- Closes the front of an 80 mm servo motor, carries the front bearing and shaft seal, and bolts the motor to its machine.
- Datum: shaft axis and mounting face; x right and y up, seen from the shaft end.
- Machine: 80 square, pilot 70 h7 and 3 high, four 6 mm holes on the diagonals of a 90 circle.
- Bearing: 47 outside, 14 wide, front face 5.5 behind the datum. A plate clamps it from behind, with M3 threads on the diagonals of a 57 circle and two 3 mm pegs, 1.5 high, at x = ±28.5.
- Seal: 32 outside, 5 wide. The bearing's circlip goes in through the seal's bore.
- Housing: face 10 behind, bore 70.5, M3 threads at (22, 36) and every 90°. The O-ring in its bore is 68 x 1.5.
- Winding begins 23.5 behind.
- Loads: 540 N across, 147 N along, 7.16 N m.
- Oil and washing at the front, 90 °C; 30,000 a year.

Bearing, seal, pilot and housing must share one axis, and the shape between them is full of pockets. At 30,000 a year that is a die casting in A380, with stock on the located faces, turned from both sides and painted.

The flange is 7.5 thick at the corners and 10 where the housing meets it. Pockets between eight radial ribs, and slots in the rim, core out thick metal.

The bearing's seat is 13.7 deep for a 14 mm bearing, so the plate pulls on the ring and not on the boss. The boss is about 53 across, which leaves about 3 mm of wall; 540 N over 47 x 13.7 is under 1 MPa. Columns beside it carry the plate's screws and sockets for its pegs, which line up the threads.

A 4.5 mm spigot centres the housing and holds an O-ring in a gland 1.25 deep. The tie screws' heads sit in 4 mm counterbores, below the mounting face. The plate's four screws run from the washed front into the motor, inside the O-ring, so thread locker must also seal them in their 3.4 mm holes.

The model, in CadQuery:

```python
"""Front shield."""

from math import cos, radians, sin, tan
import cadquery as cq

frame = 80
side_width = 52  # each side, between two corner recesses
recess_radius = 6
tie_out, tie_across = 36, 22  # four M3 tie screws into the housing, in a pinwheel
m3_clear = 3.4
head_bore = 6
lead_in = 0.5
stock = 0.5  # on the machined faces of the castings
draft, core_draft = 1, 3
cast_radius = 0.8  # inside corners of the castings
spigot_play = 0.03
gland_depth, gland_width, gland_land = 1.25, 2, 1  # 17% squeeze
flange_thick, flange_radius = 7.5, 7.5
front_thick = 10
pilot_d, pilot_high = 69.99, 3
pilot_inner_d, rib_face = 66, 2.5
bolt_circle, bolt_hole = 90, 6
tie_seat = -4
pocket_count, pocket_inner_d, pocket_outer_d, pocket_floor, pocket_rib = 8, 37, 60, -2.5, 1.6
plate_screw_circle, plate_screw_seat, plate_boss_d = 57, -2.5, 8
plate_column = (6.6, 33)  # width and reach
rim_slot_circle, rim_slot_wide, rim_slot_floor, rim_slot_span = 74, 2, -4, (5, 85)  # core out the rim
seal_d = 32
seal_wide = 5
seal_lip_d, clip_room_d = 30, 31  # the circlip goes in through the seal's bore
front_spigot_long, front_boss_d = 4.5, 53
front_bearing = (20, 28.6, 47, 14)  # 6204: bore, inner ring, outside, width
front_bearing_x = -5.5  # its front face
front_relief_d = 41
clamp_gap = 0.3  # the plate clamps the outer ring, however narrow its tolerance leaves it
peg_socket = (3.3, 2.5)  # cored for the bearing plate's pegs: across, depth before the boss is faced
front_register_d = 70.5
spigot_wall = 3


def slope(high, degrees):
    return high * tan(radians(degrees))


def polar(radius, degrees):
    return radius * cos(radians(degrees)), radius * sin(radians(degrees))


def pinwheel():
    return [(tie_across, tie_out), (-tie_out, tie_across), (-tie_across, -tie_out), (tie_out, -tie_across)]


def diagonals(circle):
    return [polar(circle / 2, 45 + 90 * k) for k in range(4)]


def turned(points):
    """Half a lengthwise section from (radius, z) points, revolved about Z."""
    return cq.Workplane("XZ").polyline(points).close().revolve(360, (0, 0, 0), (0, 1, 0))


def drafted(sketch, start, end, taper):
    """A sketch, symmetric about X, extruded from one height to another with draft."""
    plane = cq.Plane((0, 0, start), (1, 0, 0), (0, 0, end - start))
    return cq.Workplane(plane).placeSketch(sketch).extrude(abs(end - start), taper=taper)


def cored(sketch, start, end):
    """What a core leaves: a pocket with draft and a rounded floor."""
    pocket = drafted(sketch, start, end, core_draft)
    return pocket.faces(">Z" if end > start else "<Z").edges().fillet(cast_radius)


def band_outline():
    """The outline behind the flange, where the housing meets it: a square with a recess at each fixing screw."""
    inner = side_width / 2 + 1
    return (
        cq.Sketch()
        .rect(frame, side_width)
        .rect(side_width, frame)
        .clean()
        .vertices(cq.selectors.BoxSelector((-inner, -inner, -1), (inner, inner, 1)))
        .fillet(recess_radius)
        .reset()
    )


def spigot(register_d, root, tip):
    """A spigot's turned outline from its tip to its root: lead-in, O-ring groove, land."""
    r, way = (register_d - spigot_play) / 2, 1 if tip > root else -1
    floor, near, far = register_d / 2 - gland_depth, root + way * gland_land, root + way * (gland_land + gland_width)
    return [(r - lead_in, tip), (r, tip - way * lead_in), (r, far), (floor, far), (floor, near), (r, near), (r, root)]


plate_x = front_bearing_x - front_bearing[3]
front_boss_end = plate_x + clamp_gap
front_spigot_end = -front_thick - front_spigot_long
seal_floor = rib_face - seal_wide
plate_pegs = [(plate_screw_circle / 2, 0), (-plate_screw_circle / 2, 0)]
column_ways = (0, 45, 135)
pilot_profile = [(pilot_d / 2 - lead_in, pilot_high), (pilot_d / 2, pilot_high - lead_in), (pilot_d / 2, 0)]
seal_profile = [(pilot_inner_d / 2, pilot_high), (pilot_inner_d / 2 - lead_in, rib_face), (seal_d / 2 + lead_in, rib_face), (seal_d / 2, rib_face - lead_in), (seal_d / 2, seal_floor), (seal_lip_d / 2, seal_floor)]
front_seat_profile = [(front_bearing[2] / 2 + lead_in, front_boss_end), (front_bearing[2] / 2, front_boss_end + lead_in), (front_bearing[2] / 2, front_bearing_x), (front_relief_d / 2 - stock, front_bearing_x)]


def rim_slot(start, end):
    inner, outer = (rim_slot_circle - rim_slot_wide) / 2, (rim_slot_circle + rim_slot_wide) / 2
    first, last = rim_slot_span
    middle = (first + last) / 2
    first_x, first_y = polar(rim_slot_circle / 2, first)
    last_x, last_y = polar(rim_slot_circle / 2, last)
    first_dx, first_dy = polar(rim_slot_wide / 2, first - 90)
    last_dx, last_dy = polar(rim_slot_wide / 2, last + 90)
    return (
        cq.Workplane("XY", origin=(0, 0, start))
        .moveTo(*polar(outer, first))
        .threePointArc(polar(outer, middle), polar(outer, last))
        .threePointArc((last_x + last_dx, last_y + last_dy), polar(inner, last))
        .threePointArc(polar(inner, middle), polar(inner, first))
        .threePointArc((first_x + first_dx, first_y + first_dy), polar(outer, first))
        .close()
        .extrude(end - start, taper=2)
    )


def front_shield_casting():
    top, back, boss_end, spigot_end = pilot_high + stock, -front_thick - stock, front_boss_end - stock, front_spigot_end
    floor, relief, lip = front_bearing_x - stock, front_bearing_x + 0.5, seal_floor - 1
    pilot_r, spigot_r, seat_r = pilot_d / 2 + stock, front_register_d / 2 + stock, front_bearing[2] / 2 - stock / 2

    flange = cq.Sketch().rect(frame, frame).vertices().fillet(flange_radius).reset()
    casting = (
        drafted(flange, stock, -flange_thick, draft)
        .union(drafted(band_outline(), stock, back, draft))
        .union(turned([(0, top), (pilot_r - slope(pilot_high, core_draft), top), (pilot_r, stock), (spigot_r, back), (spigot_r - slope(front_spigot_long, core_draft), spigot_end), (0, spigot_end)]))
    )

    # bearing boss, with a column for each screw and peg of the bearing plate, and the rooms between them
    boss = cq.Sketch().circle(front_boss_d / 2)
    rooms = cq.Sketch().circle(front_register_d / 2 - spigot_wall).circle(front_boss_d / 2, mode="s")
    for turn in column_ways:
        boss = boss.rect(2 * plate_column[1], plate_column[0], angle=turn)
        rooms = rooms.rect(frame, plate_column[0], angle=turn, mode="s")
    boss = boss.clean().vertices().fillet(1.5).reset()
    rooms = rooms.clean().vertices().fillet(1.5).reset()
    pegs = cq.Sketch().push(plate_pegs).circle(peg_socket[0] / 2).reset()
    casting = (
        casting.union(drafted(boss, spigot_end, boss_end, core_draft))
        .cut(cored(rooms, spigot_end, floor))
        .cut(drafted(pegs, boss_end, boss_end + peg_socket[1], core_draft))
        .cut(turned([
            (0, top), (seal_d / 2 - stock / 2, top), (seal_d / 2 - 1.5 * stock, seal_floor + stock), (seal_lip_d / 2, seal_floor + stock), (seal_lip_d / 2 - 0.1, lip), (clip_room_d / 2, lip), (clip_room_d / 2 + 0.5, relief),
            (front_relief_d / 2 - 0.5, relief), (front_relief_d / 2, floor), (seat_r - slope(floor - boss_end, core_draft), floor), (seat_r, boss_end), (0, boss_end),
        ]))
    )

    # pockets between the radial ribs of the pilot face
    pockets = cq.Sketch().circle(pocket_outer_d / 2).circle(pocket_inner_d / 2, mode="s")
    for k in range(pocket_count // 2):
        pockets = pockets.rect(pilot_d, pocket_rib, angle=k * 360 / pocket_count, mode="s")
    pockets = (
        pockets.parray(plate_screw_circle / 2, 45, 360, 4)
        .circle(plate_boss_d / 2, mode="s")
        .reset()
        .clean()
        .vertices()
        .fillet(1.2)
        .reset()
    )
    casting = casting.cut(cored(pockets, top, pocket_floor))

    # slots in the rim, which the housing covers
    slot = rim_slot(back, rim_slot_floor)
    for k in range(4):
        casting = casting.cut(slot.rotate((0, 0, 0), (0, 0, 1), 90 * k))
    return casting


outline = spigot(front_register_d, -front_thick, front_spigot_end)
shield = (
    front_shield_casting()
    .cut(turned([(0, pilot_high), *pilot_profile, (frame, 0), (frame, 10), (0, 10)]))
    .cut(turned([(0, pilot_high), *seal_profile, (0, seal_floor)]))
    .cut(turned([(0, front_boss_end - 2), (frame, front_boss_end - 2), (frame, front_boss_end), *front_seat_profile, (0, front_bearing_x)]))
    .cut(turned([(outline[0][0], front_boss_end), *outline, (frame, -front_thick), (frame, front_boss_end)]))
)
shield = (
    shield.copyWorkplane(cq.Workplane("XY"))
    .pushPoints(diagonals(bolt_circle))
    .hole(bolt_hole)
)
shield = (
    shield.copyWorkplane(cq.Workplane("XY"))
    .pushPoints(pinwheel())
    .cboreHole(m3_clear, head_bore, -tie_seat)
)
shield = (
    shield.copyWorkplane(cq.Workplane("XY", origin=(0, 0, rib_face)))
    .pushPoints(diagonals(plate_screw_circle))
    .cboreHole(m3_clear, head_bore, rib_face - plate_screw_seat)
)

result = shield
```
